Four supports carry each transformer coil 40 mm above a steel clamp flange, 5 mm thick, whose outer edge lies 200 mm from the leg's centre. From that centre, the coil's inner tube reaches out to 89 mm and hangs 5 mm below the coil, the outermost turns end at 204.3 mm, and an open 10 mm duct begins at 179.3 mm, both its walls curving at 56 mm radius beyond 52.5 mm from the centreline; live bars fill the space up to 52.5 mm either side, so the supports stand centred at 68 mm. Each bears (5000 + 2 × 58 × 9.81) / 4 = 1.5 kN from the estimated hot clamping force and a delivery shock, must not creep out though the coil may sit 3 mm off its place, and belongs to a 220 °C insulation system; the yearly need is 4800.

The block has to carry load and also stay put for years under a humming coil, so its profile locks it at top and bottom.

- **Body:** 122 × 40 × 16 mm, from 92 to 214 mm off the leg's centre. It clears the tube by 3 mm and reaches under the outermost turns. The 16 mm width keeps 7.5 mm from the live bars.
- **Tab:** 4 mm thick and 10 mm high, standing in the duct. The duct curves across the block's width and leaves a straight tab only about 5.3 mm.
- **Heel:** it drops 5 mm over the flange's edge, level with its underside. The 3 mm of play there lets the block follow a coil that sits off its place.
- **Corners:** 3.5 mm reliefs, because a router leaves inside corners round.

The profile is constant through the width, so it is routed from GPO-3 board without tooling. Ordinary GPO-3 does not suit the 220 °C system; a certified grade is needed.

The model, in build123d:

```python
"""Coil block. x = 0 is the leg's centre and z = 0 the top of the clamp's flange; y = 0 is the block's own middle, 68 mm off the centreline."""

from collections import namedtuple
from build123d import *

PLATE = 5
LEG = 110
STACK = 152
WINDOW = 480
WRAP_THICK = 0.5
CORE_Z = 440
CORE_TOP = CORE_Z + WINDOW + 2 * LEG
CLAMP_HEIGHT = 90
SHELF_X = 200
CLAMP_ZS = (CORE_Z, CORE_TOP - CLAMP_HEIGHT)
SHELF_Z = CORE_Z + CLAMP_HEIGHT
CLAMP_GAP = CLAMP_ZS[1] - SHELF_Z
WINDING_HEIGHT = 420
MARGIN = 10
COIL_HEIGHT = WINDING_HEIGHT + 2 * MARGIN
TUBE_PLAY, TUBE_RADIUS = 1, 4
WEDGE_HEEL = 6
WEDGE_TIP = 1
PACKING = 3
DUCT = 10
LAYER_SHEET = 0.8
SIX_TURNS, SEVEN_TURNS, PRIMARY_BUILD = 9.2, 11.2, 15  # sections of the foil and half a primary, with the aramid between their layers
SHIELD_THICK = 0.3
SEAM_THICK = 0.5
BAND_THICK = 1
COIL_BUILD = (
    ("tube", PACKING + WEDGE_HEEL + WEDGE_TIP, TUBE_PLAY, 2.5),
    ("inner secondary", DUCT, 0, SIX_TURNS),
    ("secondary sheet", 0, 0, LAYER_SHEET),
    ("middle secondary", DUCT, 0, SIX_TURNS),
    ("middle sheet", 0, 0, LAYER_SHEET),
    ("outer secondary", DUCT, 0, SEVEN_TURNS),
    ("inner barrier", DUCT, 0, 1.5),
    ("shield", 0, 0, SHIELD_THICK),
    ("outer barrier", SEAM_THICK + SHIELD_THICK, 0, 1.5),
    ("inner primary", 0, 0, PRIMARY_BUILD - LAYER_SHEET),
    ("primary sheet", 0, 0, LAYER_SHEET),
    ("outer primary", DUCT, 0, PRIMARY_BUILD),
    ("band", 0, 0, BAND_THICK),
)
BLOCK_X = 92
BLOCK_LENGTH = 122
BLOCK_WIDTH = 16
BLOCK_TAB, BLOCK_TAB_HEIGHT, BLOCK_LEAD, BLOCK_PLAY, BLOCK_RELIEF = 4, 10, 1, PACKING, 3.5
BLOCK_HEIGHT = (CLAMP_GAP - COIL_HEIGHT) / 2
Layer = namedtuple("Layer", "x y radius wall")  # inside half sizes and corner radius


def coil_layers():
    x, y, radius, layers = STACK / 2 + WRAP_THICK, LEG / 2 + WRAP_THICK, TUBE_RADIUS - TUBE_PLAY, {}
    for name, duct, side, wall in COIL_BUILD:
        x, y, radius = x + duct, y + side, radius + side
        layers[name] = Layer(x, y, radius, wall)
        x, y, radius = x + wall, y + wall, radius + wall
    return layers


LAYER = coil_layers()
width = BLOCK_WIDTH
gap = 0

tab_x, heel_x, end_x = LAYER["outer primary"].x - DUCT, SHELF_X + BLOCK_PLAY, BLOCK_X + BLOCK_LENGTH
with BuildPart() as part:
    with BuildSketch(Plane.XZ) as outline:
        with Locations((end_x, gap)):
            Rectangle(BLOCK_LENGTH, BLOCK_HEIGHT - gap, align=(Align.MAX, Align.MIN))
            Rectangle(end_x - heel_x, PLATE + gap, align=(Align.MAX, Align.MAX))
        with Locations((tab_x, BLOCK_HEIGHT)):
            Rectangle(BLOCK_TAB, BLOCK_TAB_HEIGHT, align=(Align.MIN, Align.MIN))
        chamfer(outline.vertices().group_by(Axis.Y)[-1], BLOCK_LEAD)
        with Locations((heel_x - BLOCK_RELIEF, gap), (tab_x - BLOCK_RELIEF, BLOCK_HEIGHT), (tab_x + BLOCK_TAB + BLOCK_RELIEF, BLOCK_HEIGHT)):
            Circle(BLOCK_RELIEF, mode=Mode.SUBTRACT)
    extrude(amount=width / 2, both=True)

result = part.part
```
